All mains parts of a touch table go into one earthed enclosure under its bottom cover. Design that enclosure; 600 a year.

Datum: its middle, x to the table's front. The cover above has M4 nuts at x 0 and ±190, y ±58, and a 25 mm lead hole at (105, −15). The cover's front edge is at x 243 and a table frame at y 76. For knees, stay within 65 mm of height.

Contents:
- IEC C14 inlet: 28 x 47 mm cut-out, screws 40 mm apart, 39 mm deep with leads; the cord goes to the rear
- supply: 194 x 55 x 20 mm, M3 holes 120 x 33
- RJ45 socket: 17 x 15 mm cut-out, screws 28 mm apart
- port board: 40 x 90 mm, holes 12 x 80, with USB sockets at y −22 and 2 and an infrared receiver at y 24, all 3.7 mm above it and facing the user

Set in one row with room for their leads, the four units take 450 mm of length, and the 90 mm port board sets the width at 100 mm. The inlet is at the rear, where the cord leaves, then come the supply, the network socket and, at the front wall, the port board.

The height is 45 mm: 39 mm for the inlet with its leads, and a little air. That stays well inside the knee limit.

The box is 1 mm DC01, laser cut, folded and powder coated. The corner seams close to 0.2 mm above small reliefs, so they need no weld to keep fingers from the mains. The earth point and the lands at the screws are masked to bare metal. Flanges along both long sides reach 14.5 mm out and take the six M4 screws.

Inlet and network socket face down through the floor. The front wall has two 16 x 9 mm USB openings and a 10 mm hole for the receiver. That wall is 18 mm behind the cover's edge, out of the way of spills.

The part in FreeCAD (millimetres):

```python
"""Socket box."""

import math

import FreeCAD as App
import Part
from FreeCAD import Vector

CORNER_GAP = 0.2
M3_HOLE = 3.4
M4_HOLE = 4.5
PCB_T = 1.6
M3_CLINCH = 4.2
BOX_T = 1
BOX = (450, 100)
BOX_H = 45
BOX_FLANGE = 15
BOX_RELIEF = 3
BOX_PITCH = (190, 116)
INLET_AT = (-190, 0)
INLET_CUTOUT = (28, 47)
INLET_PITCH = 40
SUPPLY_AT = (-25, 0)
SUPPLY_PATTERN = (120, 33)
BOX_EARTH = (-148, 30)
NETWORK_AT, NETWORK_CUTOUT, NETWORK_PITCH = (150, 25), (17, 15), 28  # RJ45
PORTS = (40, 90)
PORTS_PATTERN = (12, 80)
PORTS_LIFT = 10
PORTS_AXIS = 3.7
PORTS_AT = ((BOX[0] - PORTS[0]) / 2 - BOX_T - 0.5, 0)
USB_Y, USB_OPENING = (-22, 2), (16, 9)  # USB type A, flush with the front wall
EYE_Y = 24
EYE_D = 10

X, Y, Z = Vector(1, 0, 0), Vector(0, 1, 0), Vector(0, 0, 1)


def corners(pattern, at=(0, 0)):
    return [(at[0] + i * pattern[0] / 2, at[1] + j * pattern[1] / 2) for i in (-1, 1) for j in (-1, 1)]


def pair(at, dx, dy):
    return [(at[0] + i * dx / 2, at[1] + i * dy / 2) for i in (-1, 1)]


SUPPLY_SCREWS, PORTS_SCREWS = corners(SUPPLY_PATTERN, SUPPLY_AT), corners(PORTS_PATTERN, PORTS_AT)
INLET_SCREWS, NETWORK_SCREWS = pair(INLET_AT, INLET_PITCH, 0), pair(NETWORK_AT, NETWORK_PITCH, 0)
PORTS_Z = PORTS_LIFT + PCB_T + PORTS_AXIS


def block(size, centre):
    return Part.makeBox(*size, centre - Vector(*size) * 0.5)


def rounded_block(size, centre, axis, radius):
    """Block with its edges along the axis rounded."""
    solid = block(size, centre)
    edges = [e for e in solid.Edges if abs(e.tangentAt(e.FirstParameter).dot(axis)) > 0.9]
    return solid.makeFillet(radius, edges)


def folded_sheet(half, across, length):
    """Symmetric profile, centred along its length; half of it as sharp corners (offset, height, bend radius)."""
    along = across.cross(Z)
    outline = half + [(-offset, height, radius) for offset, height, radius in reversed(half)]
    points = [across * offset + Z * height - along * (length / 2) for offset, height, _ in outline]
    bends = []
    for i, (_, _, radius) in enumerate(outline):
        point = points[i]
        back = (points[i - 1] - point).normalize() * radius
        ahead = (points[(i + 1) % len(points)] - point).normalize() * radius
        middle = (back + ahead) * (1 - math.sqrt(0.5))
        bends.append((point + back, point + middle, point + ahead))
    edges = []
    for i, (start, middle, end) in enumerate(bends):
        edges.append(Part.LineSegment(bends[i - 1][2], start).toShape())
        if outline[i][2] > 0:
            edges.append(Part.Arc(start, middle, end).toShape())
    return Part.Face(Part.Wire(edges)).extrude(along * length)


def floor_openings():
    holes = {M3_CLINCH: INLET_SCREWS + PORTS_SCREWS, M3_HOLE: NETWORK_SCREWS + SUPPLY_SCREWS, 4: [BOX_EARTH],
             BOX_T: corners([size - 4 * BOX_T for size in BOX])}  # the last are the round ends of the corner reliefs
    openings = [
        rounded_block((*cutout, BOX_RELIEF), Vector(*at, BOX_RELIEF / 2), Z, 0.5)
        for at, cutout in ((INLET_AT, INLET_CUTOUT), (NETWORK_AT, NETWORK_CUTOUT))
    ]
    for d, points in holes.items():
        openings += [Part.makeCylinder(d / 2, BOX_RELIEF, Vector(x, y, 0)) for x, y in points]
    return openings


def port_openings():
    """In the socket box's front wall, by y and height."""
    openings = [
        rounded_block((BOX_T, *USB_OPENING), Vector((BOX[0] - BOX_T) / 2, y, PORTS_Z), X, 1)
        for y in USB_Y
    ]
    eye = Part.makeCylinder(EYE_D / 2, BOX_T, Vector(BOX[0] / 2 - BOX_T, EYE_Y, PORTS_Z), X)
    return openings + [eye]


inner, outer = BOX_T, 2 * BOX_T  # bend radii
wall = BOX[1] / 2

# floor, long walls and flanges
hat = folded_sheet(
    [
        (wall, 0, outer),
        (wall, BOX_H - BOX_T, inner),
        (wall - BOX_T / 2 + BOX_FLANGE, BOX_H - BOX_T, 0),
        (wall - BOX_T / 2 + BOX_FLANGE, BOX_H, 0),
        (wall - BOX_T, BOX_H, outer),
        (wall - BOX_T, BOX_T, inner),
    ],
    Y,
    BOX[0] - 2 * (BOX_T + CORNER_GAP),
)
reliefs = [
    block((2 * BOX_T, 2 * BOX[1], BOX_RELIEF), Vector(x, y, BOX_RELIEF / 2))
    for x, y in pair((0, 0), BOX[0] - 2 * BOX_T, 0)
]

# floor and the bends of the end walls
channel = folded_sheet(
    [
        (BOX[0] / 2, 0, outer),
        (BOX[0] / 2, BOX_RELIEF, 0),
        (BOX[0] / 2 - BOX_T, BOX_RELIEF, 0),
        (BOX[0] / 2 - BOX_T, BOX_T, inner),
    ],
    X,
    BOX[1] - 4 * BOX_T,
)
end_walls = [
    block((BOX_T, BOX[1], BOX_H - CORNER_GAP - BOX_RELIEF), Vector(x, y, (BOX_H - CORNER_GAP + BOX_RELIEF) / 2))
    for x, y in pair((0, 0), BOX[0] - BOX_T, 0)
]

flange_holes = [
    Part.makeCylinder(M4_HOLE / 2, BOX_H, Vector(i * BOX_PITCH[0], j * BOX_PITCH[1] / 2, 0))
    for i in (-1, 0, 1)
    for j in (-1, 1)
]

box = hat.cut(reliefs).fuse([channel] + end_walls).removeSplitter()
box = box.cut(floor_openings() + port_openings() + flange_holes).removeSplitter()

result = box
Part.show(result)
```
